A toy robot needs a glowing face: a see-through window, lit blue from below by a small board, that wraps from cheek to cheek. 30,000 a year.

Origin on the neck axis at the helmet's seam; y back, z up; mm. The helmet covers everything above z 0. The jaw shell round the opening is 1.5 thick. Seen from the side, its edge runs through (y, z) = (−2, 0), (−4, −11), (−17.5, −14), (−18.2, −19.4) and then straight forward. The jaw's outer surface is 20 from the middle at the opening's rear edge at z 0. In front it slopes from y −27.7 at z 0 to −22.4 at z −15.

The light board is 21 wide, centred, and 1 thick, with corners of radius 1.5. Its front edge is at y −15, its top at z −12. A small chin guard is bonded on outside, within |x| 11 and below z −10. The window is bonded in from above before the helmet goes on. It has to survive falls on the face.

It has to be clear and survive falls, so it is tinted polycarbonate, injection moulded in a polished tool.

The outside follows the jaw's surface but lies 0.3 mm below it. Round the opening there is 0.1 mm of play. The window is 2.25 mm thick.

Behind the jaw's edge it steps down to a flange about 1 mm thick that reaches some 1.5 mm past the opening at the cheeks and 0.9 mm at its lower ends. Along the bottom edge there is none. The flange gives the adhesive a face on the inside of the jaw. A blow from in front drives the window's rear edges onto the jaw's edges at the cheeks, which stop it after the 0.1 mm of play, over some 1.2 mm of depth. Only the bond keeps the cheeks of the window from being pushed inward off those edges, so that bond needs a drop test.

The top edge stops 0.05 mm under the helmet's seam. At the middle the inner surface is over 5 mm ahead of the light board, which leaves the light room to spread. At the board's front corners the gap closes to 0.7 mm. Lowered straight, the flange would pass these corners by less than 0.1 mm, so the window goes down a little forward of its place and is pushed back at the end. The lower rim is cut back on the inside.

CAD program (CadQuery, mm):

```python
"""Visor."""

import math
import cadquery as cq

WALL = 1.5  # of the shells
PLAY = 0.1
JAW_ROWS = [(0, 0, -27.7, 12, 20.8, 26.8), (-11.3, 0.17, -22.7, 10.4, 19.5, 24.9), (-19, 0.085, -20.6, 9.2, 17, 21), (-22, 0, -18.5, 8, 12.5, 13.5)]  # z, slope, front, half width of the face, half width, back
JAW_Z = JAW_ROWS[-1][0]
VISOR_EDGE = [(-1.8, 1), (-4, -11), (-17.5, -14), (-18.2, -19.4), (-35, -19.4), (-35, 1)]  # y, z


def both(half):
    """The corners of an outline that is symmetric in its first coordinate."""
    return [*half, *((-a, *rest) for a, *rest in reversed(half))]


def bends_of(corners):
    """For each corner: its place, its radius, the ways in and out, and the angle that the outline turns by."""
    spots = [cq.Vector(*c[:2]) for c in corners]
    for k, (spot, corner) in enumerate(zip(spots, corners)):
        into, out = (spot - spots[k - 1]).normalized(), (spots[(k + 1) % len(spots)] - spot).normalized()
        yield spot, corner[2] if len(corner) > 2 else 0, into, out, math.atan2(into.cross(out).z, into.dot(out))


def inset(corners, by):
    bends = list(bends_of(corners))
    hand = math.copysign(1, sum(b[4] for b in bends))
    moved = []
    for spot, r, into, out, turn in bends:
        spot = spot + cq.Vector(0, 0, hand).cross(into + out) * (by / (1 + into.dot(out)))
        moved.append((spot.x, spot.y, r and max(r - by * math.copysign(1, turn * hand), 0.2)))
    return moved


def outline(corners, plane):
    """A closed wire through rounded corners (a, b, radius), on a plane."""
    wire = cq.Workplane(plane)
    for k, (spot, r, into, out, turn) in enumerate(bends_of(corners)):
        run, sag = r * math.tan(abs(turn) / 2), r / math.cos(turn / 2) - r
        start, middle, end = spot - into * run, spot + (out - into).normalized() * sag, spot + out * run
        wire = wire.lineTo(start.x, start.y) if k else wire.moveTo(start.x, start.y)
        wire = wire.threePointArc((middle.x, middle.y), (end.x, end.y))
    return wire.close()


def side_prism(corners):
    """An outline (y, z) with sharp corners, drawn across the whole width."""
    return cq.Workplane("YZ").polyline([c[:2] for c in corners]).close().extrude(25, both=True)


def head_plan(front, face, half, back):
    """The head from above: a bowed face, two cheeks that run back from it, and a round back."""
    long = back - front
    side = [(face, front + 0.022 * long, 0.13 * half), (half * 0.93, front + 0.36 * long, 0.5 * long), (half * 1.035, front + 0.76 * long, 0.36 * long), (half * 0.66, back, 0.15 * long)]
    return [(0, front - 0.008 * long, 2.4 * face), *both(side)]


def jaw_form(wall):
    """The jaw's three facets, wall inside them."""
    sections = []
    for (z, slope, *plan), lift in zip(JAW_ROWS, (1, 0.2, 0.6, 1) if wall == 0 else (0.3, 0.2, 0.6, 1)):
        plane = cq.Plane(origin=(0, 0, z + lift * wall), xDir=(1, 0, 0), normal=(0, -slope, 1))
        sections.append(outline(inset(head_plan(*plan), wall), plane).val())
    return cq.Workplane(obj=cq.Solid.makeLoft(sections, True))


VISOR_SINK, VISOR_IN = 0.3, 2.55

window = inset(VISOR_EDGE, PLAY)
flange = jaw_form(WALL + 0.04).intersect(
    side_prism([(-0.3, 1), (-2.7, -12.2), (-16, -15.3), (-17.3, -19.3), (-35, -19.3), (-35, 1)])
)  # flange behind the jaw
floor = outline(inset(head_plan(*JAW_ROWS[2][2:]), VISOR_IN - 0.1), cq.Plane.XY((0, 0, -16))).extrude(JAW_Z + 16)
top = cq.Workplane("XY").box(50, 40, 3.05, centered=(True, False, False)).translate((0, -35, -0.05))

visor = (
    jaw_form(VISOR_SINK)
    .intersect(side_prism(window))
    .union(flange)
    .cut(jaw_form(VISOR_IN))
    .cut(floor)
    .cut(top)
)

result = visor
```
